- 300 a year, for a serving robot used indoors, where drinks may run down inside.
- Job: the upper floor of the base. It carries the electronics and lies between four pillars and the foot of a mast.
- Datum: the robot's vertical axis, x forward.
- Pillars and mast foot: M6 at (±115, ±145). Each point passes up to 280 N, up or down.
- Main board: M3 at (79 and 171, ±56), to stand clear of the deck.
- Voice module: M3 at (0, 111) and (0, 189). Radio: M3 at (0, -121) and (0, -179).
- Brake resistor: M3 at (-126.9, 89.9) and (-145.2, 70.1).
- Rail: M4 at (-120, ±52).
- Drip cover: M3 at (196, ±30). Its front edge at x 210 must drip past the deck.
- Cable bundles up to 15 mm thick pass at (125, ±85), (-52, 0) and (-184, 0).
- Room: 240 mm round the axis.
- The underside can't be reached once the robot is built.

The mast's forces pass straight from its foot into the pillars, so the deck is only clamped there and otherwise carries light devices. A flat 3 mm aluminium disc does that at about 1.1 kg; steel would weigh three times as much. Laser cutting makes the outline and every hole in one step, without tooling.

The radius is 205 mm. The drip cover's screws, 198 mm from the axis, keep 4.6 mm of metal outside their holes, and the cover's edge at 210 mm still drips past the rim.

Nobody can hold a nut below, so all devices screw into pressed-in nuts or standoffs. The deck has 4.2 mm holes for M3 and 5.4 mm holes for M4. The pillar holes are 6.6 mm, clear for M6. Four 20 mm holes take rubber grommets with a 15 mm bore, which keep the cut edges off the cables.

The model, in build123d:

```python
"""Top deck."""

from build123d import *

PLATE, DECK_R = 3, 205
CLEAR = {3: 3.4, 4: 4.5, 5: 5.5, 6: 6.6, 8: 9}  # clearance holes
CLINCH = {3: (4.2, 6.3, 1.5), 4: (5.4, 7.9, 2), 5: (6.4, 8.7, 2), 6: (8.7, 11, 4)}  # self-clinching nuts: hole, body, height
PILLARS = [(i * 115, j * 145) for i in (1, -1) for j in (1, -1)]
GROMMET = 20
TOP_GROMMETS = [(125, 85), (125, -85), (-52, 0), (-184, 0)]
VOICE, RADIO, MODULE_Y = (50, 64, 20), (36, 44, 14), 150
RAIL_X = -120
RAIL_PITCH = 104
RESISTOR_AT = (-136, 80)
RESISTOR_PITCH = (18.3, 19.8)
MAIN, MAIN_X = (100, 120), 125
COVER_HOLES = [(196, 30), (196, -30)]


def holes(spots, d):
    """Cuts round holes in the sketch that is being drawn."""
    add([Pos(*spot) * Circle(d / 2, mode=Mode.PRIVATE) for spot in spots], mode=Mode.SUBTRACT)


def ear_holes(size, centre):
    return [(centre[0], centre[1] + k * (size[1] / 2 + 7)) for k in (1, -1)]


def board_holes(size, centre=(0, 0)):
    return [(centre[0] + i * (size[0] / 2 - 4), centre[1] + j * (size[1] / 2 - 4)) for i in (1, -1) for j in (1, -1)]


RAIL_HOLES = [(RAIL_X, j * RAIL_PITCH / 2) for j in (1, -1)]
MODULE_HOLES = ear_holes(VOICE, (0, MODULE_Y)) + ear_holes(RADIO, (0, -MODULE_Y))
RESISTOR_LUGS = [(k * RESISTOR_PITCH[0] / 2, k * RESISTOR_PITCH[1] / 2) for k in (1, -1)]
RESISTOR_HOLES = [(RESISTOR_AT[0] + x, RESISTOR_AT[1] + y) for x, y in RESISTOR_LUGS]
MAIN_HOLES = board_holes(MAIN, (MAIN_X, 0))

with BuildPart() as deck:
    with BuildSketch():
        Circle(DECK_R)
        holes(PILLARS, CLEAR[6])
        holes(MAIN_HOLES + MODULE_HOLES + RESISTOR_HOLES + COVER_HOLES, CLINCH[3][0])
        holes(RAIL_HOLES, CLINCH[4][0])
        holes(TOP_GROMMETS, GROMMET)
    extrude(amount=PLATE)

result = deck.part
```
